- Top of an outrunner's rotor, which turns clockwise seen from above. It links shaft, magnet ring and propeller.
- Datum: the motor's mounting face, z up.
- Shaft: 2.99 mm, nothing else holding the rotor to it. A shim on the upper bearing has its top at z = 10.
- Steel ring: bore 25.8, outside 27.8, top at z = 11.
- Magnets: fourteen inside the ring, evenly spaced, 4.5 wide, tops at z = 10.
- Coils: they reach z = 11.3 and radius 10, and need cooling air.
- Propeller: standard M5 seat at z = 15; hub 7 thick with a 5.1 bore, chamfered 0.5 at the seat, and a nut above it that must not work loose.
- Loads: 10 N of lift, 0.14 N m peak, 38,500 rpm unloaded at 14.8 V, and blade strikes in crashes.
- 2,000 a year.

Blade strikes bend the propeller stud, so the bell and its stud are one piece of 7075-T6, turned from both ends and then milled. The stud meets its seat in a 0.4 mm fillet and stays a plain 5 mm for the first 5 mm. The thread's relief, only 3.9 mm thick, comes above that, where the bending is less. The thread is left-handed: on a clockwise rotor, drag then tightens the nut.

The shaft's bore is 2.97 mm, a press fit, in a 9 mm boss. It stops at z = 14.5, so the stud above is solid, and its floor sets how far the shaft goes in.

A 25.78 mm spigot centres the steel ring. Fourteen slots, 4.6 mm wide and 1 mm deep, are milled in its lip and space the magnets. The inside is dished to z = 11.9, 0.6 mm over the coils. Five windows between 4.2 mm spokes let air through and save mass.

CAD program (CadQuery, mm):

```python
"""Motor bell CW. The spoked cap with its propeller stud; the stud's thread is left-handed on the clockwise motors."""

import cadquery as cq

MOTOR_D = 27.8
TUBE_TOP = 9.5
SHAFT_D = 3
STATOR_H = 5
STATOR_Z = 5
POLES = 14
MAGNET_W = 4.5
COMB_H, COMB_SLOT = 1, MAGNET_W + 0.1  # teeth on the bell's lip space the magnets
RING_BORE = 25.8
RING_TOP = 11
PRESS = 0.02
SHAFT_PLAY, RING_PLAY = 0.01, 0.02  # free on the diameter: shaft in bearings, so that the bell pulls out; bonded ring on bell
BELL_BORE = SHAFT_D - SHAFT_PLAY - PRESS  # an undersize reamer
SHIM_T = 0.5
BELL_BOSS_D, BELL_Z = 9, TUBE_TOP + SHIM_T  # the boss that grips the shaft, and its face
BELL_DISH_D, BELL_DISH_Z = 23.4, 11.9  # room for the coils
MAGNET_TOP = STATOR_Z + STATOR_H
BELL_DOME = [(MOTOR_D / 2, 11.4), (11.5, 12.6), (5.5, 13.9)]
SEAT_Z = 15
STUD_D = 5
STUD_L = 12
STUD_ROOT_R, STUD_PLAIN, STUD_RELIEF, STUD_CORE = 0.4, 5, 1.5, 3.9  # root fillet, plain pilot, then the thread's relief
WINDOWS, WINDOW_R, SPOKE_W, WINDOW_CORNER = 5, (6.3, 11.5), 4.2, 1.1
SHAFT_TOP = 14.5


def bell_windows():
    plane = cq.Workplane("XY").transformed(rotate=(0, 0, 180 / WINDOWS)).plane
    spokes = (
        cq.Workplane(plane)
        .polarArray(WINDOW_R[1], 0, 360, WINDOWS)
        .rect(MOTOR_D / 2, SPOKE_W)
        .extrude(SEAT_Z)
    )
    return (
        cq.Workplane(plane)
        .circle(WINDOW_R[1])
        .circle(WINDOW_R[0])
        .extrude(SEAT_Z)
        .cut(spokes)
        .edges("|Z")
        .fillet(WINDOW_CORNER)
    )


spigot, relief = (RING_BORE - RING_PLAY) / 2, SEAT_Z + STUD_PLAIN
lip, bore, stud, top = MAGNET_TOP - COMB_H, BELL_BORE / 2, STUD_D / 2, SEAT_Z + STUD_L

bell = (
    cq.Workplane("XZ")
    .polyline([
        BELL_DOME[0], (MOTOR_D / 2, RING_TOP), (spigot, RING_TOP), (spigot, lip + 0.3), (spigot - 0.2, lip), (BELL_DISH_D / 2, lip),
        (BELL_DISH_D / 2, BELL_DISH_Z), (BELL_BOSS_D / 2, BELL_DISH_Z), (BELL_BOSS_D / 2, BELL_Z),
        (bore + 0.3, BELL_Z), (bore, BELL_Z + 0.3), (bore, SHAFT_TOP), (0, SHAFT_TOP),
        (0, top), (stud - 0.6, top), (stud, top - 0.6), (stud, relief + STUD_RELIEF), (STUD_CORE / 2, relief + STUD_RELIEF),
        (STUD_CORE / 2, relief), (stud, relief),
    ])
    .lineTo(stud, SEAT_Z + STUD_ROOT_R)
    .tangentArcPoint((STUD_ROOT_R, -STUD_ROOT_R))
    .lineTo(BELL_DOME[2][0], SEAT_Z)
    .lineTo(*BELL_DOME[2])
    .threePointArc(BELL_DOME[1], BELL_DOME[0])
    .close()
    .revolve(360, (0, 0, 0), (0, 1, 0))
)
bell = bell.cut(bell_windows())

comb = (
    cq.Workplane("XY", origin=(0, 0, lip))
    .polarArray(spigot, 0, 360, POLES)
    .rect(COMB_SLOT, COMB_SLOT)
    .extrude(COMB_H)
)
result = bell.cut(comb)
```
